A tabletop lift stands on a regular octagonal plate, 240 mm across flats and 3 mm thick, which has to be made in two pieces. This part is the smaller one, beyond a straight cut 85 mm from the centre and parallel to a flat; the larger piece may be recessed from below, up to 2 mm deep and 8 mm from the cut, for a joint. Take axes u and v from the plate's centre, at 45° to the cut, with this piece toward −u and −v. A drive arm lies on the plate from u = −120 to −102, with one side at v = −29.8, where it needs sideways location. An M3 screw from below holds it at (−111, −22) and pulls toward −u with up to 69 N. The underside rests on a table. One is needed.

The piece has to continue the plate flush and pass the screw's pull across the cut. I print it flat in PLA, which suits a single piece with a raised block.

Four dovetail keys, 40 mm apart, reach 6 mm under the larger piece. They are 1.4 mm thick and lie on the print bed, so they need no support and leave the top face unbroken. The pull across the cut is 69 × cos 45° = 49 N. If the nearest key took it all, without the glue in the seam, its 7 mm neck would see 5 MPa.

A block 29 × 8 mm and 20 mm high stands with its face at v = −30, which leaves the drive arm 0.2 mm. The 3.4 mm screw hole is countersunk to 7.1 mm from below, so the head stays clear of the table. The plate's upper rim has a 1 mm bevel.

The part in build123d (millimetres):

```python
"""Base wing."""

from build123d import *

LEAD_IN = 0.4  # chamfer of the bed edges and the block's top
BASE_FLATS = 240
BASE_T, BASE_RIM = 3, 1  # thickness, bevel of the upper edge
SEAM = 85  # from the middle; the plate is wider than the printer's bed and is made in two
SEAM_TURN = 45  # the seam runs along the print lines of the top face
KEY_COUNT, KEY_PITCH = 4, 40  # dovetail keys under the seam
KEY_NECK, KEY_W, KEY_L, KEY_T = 7, 9.5, 6, 1.4
BLOCK_L, BLOCK_W, BLOCK_H, BLOCK_R = 29, 8, 20, 0.8
BLOCK_GAP = 40
BLOCK_Y = -10  # middle of the gap
BASE_SCREWS = [(-111, -22), (-111, 0)]  # midway along the lap
M3_CLEAR = 3.4
M3_SINK = 7.1
LIFT_ON_BASE = Plane.XY.rotated((0, 0, SEAM_TURN))  # the lift's directions, on base and wing


def keys(play):
    with BuildSketch(mode=Mode.PRIVATE) as row:
        with Locations((0, -SEAM)), GridLocations(KEY_PITCH, 0, KEY_COUNT, 1):
            neck, wide, long = KEY_NECK / 2 + play, KEY_W / 2 + play, KEY_L + play
            Polygon((-neck, 0), (neck, 0), (wide, long), (-wide, long), align=None)
    return row.sketch


def base_plate(keep, block_side, screw):
    """One side of the seam, with the block and the screw hole that lie on it."""
    with BuildPart(mode=Mode.PRIVATE) as plate:
        with BuildSketch():
            RegularPolygon(BASE_FLATS / 2, 8, major_radius=False, rotation=22.5)
        extrude(amount=BASE_T)
        chamfer(plate.faces().sort_by(Axis.Z)[0].edges(), LEAD_IN)
        chamfer(plate.faces().sort_by(Axis.Z)[-1].edges(), BASE_RIM)
        split(bisect_by=Plane.XZ.offset(SEAM), keep=keep)
        with BuildSketch(LIFT_ON_BASE.offset(BASE_T - BASE_RIM)):
            with Locations(((BLOCK_L - BASE_FLATS) / 2, BLOCK_Y + block_side * (BLOCK_GAP + BLOCK_W) / 2)):
                RectangleRounded(BLOCK_L, BLOCK_W, BLOCK_R)
        extrude(amount=BASE_RIM + BLOCK_H)
        chamfer(plate.faces().sort_by(Axis.Z)[-1].edges(), LEAD_IN)
        with Locations(LIFT_ON_BASE), Locations(Location((*screw, 0), (180, 0, 0))):
            CounterSinkHole(M3_CLEAR / 2, M3_SINK / 2, BASE_T, 90)
    return plate.part


with BuildPart() as wing:
    add(base_plate(Keep.TOP, -1, BASE_SCREWS[0]))
    extrude(keys(0), amount=KEY_T)

result = wing.part
```
